Wanted: the metal core of a driven mower wheel, 60,000 a year. It passes up to 10 N m, in both directions, from a steel shaft to a wheel of glass-filled nylon that is moulded round it.

Datum: the outer face of the shaft's collar, which is 18 mm across. From there the shaft runs 29 mm outward, 12 mm thick, with a flat 4.5 mm from its centre over the whole length. An M6 screw in the shaft's end, with a washer of 17 mm, must clamp the core against the collar without any play.

The nylon boss round the core is 31 mm across. At each end it closes over the core with a lip that leaves an eye of 19 mm. The wheel runs in wet grass and fertiliser.

Nylon on a shaft's flat would creep and work loose, so the metal takes the flat and spreads the torque over a larger shape.

That shape is a hexagon, 22 mm across flats with 1.5 mm corner radii. At 10 N m each flat passes 10,000/6/3.7 = 450 N on one half of its face, about 164 mm², or 2.7 MPa on average on the nylon. Some 3 mm of nylon remain outside the corners, and the lips overlap the ends and hold the core lengthwise.

It is 30 mm long and the shaft 29, so the washer presses on the core and not on the shaft's end. Collar and washer both pass through the 19 mm eyes and meet metal.

The section is the same from end to end, with a 12.1 mm bore and its flat. It can be pressed from stainless powder and sintered to shape, without milling a hexagon or broaching a flat.

The model, in FreeCAD:

```python
"""Wheel hub. It takes the shaft's flat and the screw's clamp, and passes the torque to the nylon by its hexagon. z points outward along the shaft; the collar's outer face lies at z = 2."""

import math
import FreeCAD as App
import Part
from FreeCAD import Vector

HUB_IN = 2
HUB_OUT = 32
HUB_FLATS = 22
SHAFT = 12
SHAFT_FLAT = 4.5


def flatted(d, flat, start, end):
    """A round with one flat toward +x."""
    pin = Part.makeCylinder(d / 2, end - start, Vector(0, 0, start))
    return pin.cut(Part.makeBox(d, 2 * d, end - start, Vector(flat, -d, start)))


def hub_hexagon():
    radius = HUB_FLATS / 2 / math.cos(math.radians(30))
    angles = [math.radians(60 * k) for k in range(6)]
    points = [Vector(radius * math.cos(a), radius * math.sin(a), HUB_IN) for a in angles]
    bar = Part.Face(Part.makePolygon(points + points[:1])).extrude(Vector(0, 0, HUB_OUT - HUB_IN))
    return bar.makeFillet(1.5, [e for e in bar.Edges if e.BoundBox.ZLength > 1])


hub = hub_hexagon().cut(flatted(SHAFT + 0.1, SHAFT_FLAT + 0.05, HUB_IN, HUB_OUT))

result = hub
Part.show(result)
```
